- Purpose: hold a flat motor on a hip drive's frame plate and let it slide to tension a toothed belt.
- Datum: motor axis; x points away from the hip.
- Motor: 76 mm diameter, 22 mm centring boss, four M4 threads on a 40 mm circle, the first at 22.5 degrees.
- Frame plate: 90 mm window round the axis, M4 threads at (±37, ±37). Belt adjustment needs 3 mm along x.
- Two M3 standoffs at (0, ±51) rise from this part and carry a 7 g detector.
- Case: 61.5 mm inside radius. It has 8 mm posts at (53.5, ±24.9). Cables pass 14 mm holes at (−54.3, ±32).
- Load: 0.56 N m from the motor, 49 N of belt pull plus tension.
- The right-hand drive is a mirror image of the left; one part number should do for both.
- 200 a year, no tooling.

Loads are small and the part is flat, so it is laser-cut from 3.04 mm 5052 sheet and tapped. That thickness gives the M3 standoffs six pitches of thread. With nothing formed on either face, the plate is simply turned over for the other side.

The outline starts as a 116 mm disc, which takes in the frame screws at radius 52 and the standoffs at 51. A full disc would hit the case posts and lap over the cable holes, so its sides are cut to 88 mm. They stay clear with the motor at either end of its travel.

Four slots, 4.5 mm wide with 3 mm of travel along x, give the belt adjustment. The 22.3 mm centre hole takes the motor's boss. Four curved openings remove metal under the motor and leave spokes about 7 mm wide that run out toward the four frame screws.

The model, in CadQuery:

```python
"""Motor plate."""

from math import cos, radians, sin
import cadquery as cq

plate = 3.04
clearance = {2: 2.2, 3: 3.4, 4: 4.5, 5: 5.5, 6: 6.6}


def polar(r, angle, x=0, y=0):
    return x + r * cos(radians(angle)), y + r * sin(radians(angle))


def bolt_circle(d, count, first=0):
    return [polar(d / 2, first + 360 * k / count) for k in range(count)]


def corners(x, y, about=(0, 0)):
    return [(about[0] + i * x, about[1] + j * y) for i, j in ((1, 1), (-1, 1), (-1, -1), (1, -1))]


motor_pilot = 22
motor_turn = 22.5
motor_bolts, slide_bolts = bolt_circle(40, 4, motor_turn), corners(37, 37)
motor_plate_d = 116
motor_plate_width = 88
slide_travel = 3
motor_posts = [(0, 51), (0, -51)]


def posts(spots, d, z0, z1):
    return cq.Workplane("XY", origin=(0, 0, z0)).pushPoints(spots).circle(d / 2).extrude(z1 - z0)


def arc_slot(r, start, end, width, height):
    middle = (start + end) / 2
    inner, outer = r - width / 2, r + width / 2
    return (
        cq.Workplane("XY")
        .moveTo(*polar(inner, start))
        .threePointArc(polar(inner, middle), polar(inner, end))
        .threePointArc(polar(width / 2, end + 90, *polar(r, end)), polar(outer, end))
        .threePointArc(polar(outer, middle), polar(outer, start))
        .threePointArc(polar(width / 2, start - 90, *polar(r, start)), polar(inner, start))
        .close()
        .extrude(height)
    )


part = (
    cq.Workplane("XY")
    .circle(motor_plate_d / 2)
    .extrude(plate)
    .intersect(cq.Workplane("XY").rect(motor_plate_width, motor_plate_d + 2).extrude(plate))
    .edges("|Z")
    .fillet(4)
)
part = part.cut(
    cq.Workplane("XY")
    .pushPoints(slide_bolts)
    .slot2D(slide_travel + clearance[4], clearance[4])
    .extrude(plate)
)
for a in (0, 90, 180, 270):
    part = part.cut(arc_slot(32.5, a - 26, a + 26, 14, plate))
for spots, d in (([(0, 0)], motor_pilot + 0.3), (motor_bolts, clearance[4]), (motor_posts, 3), (corners(19, 45), 11)):
    part = part.cut(posts(spots, d, 0, plate))

result = part
```
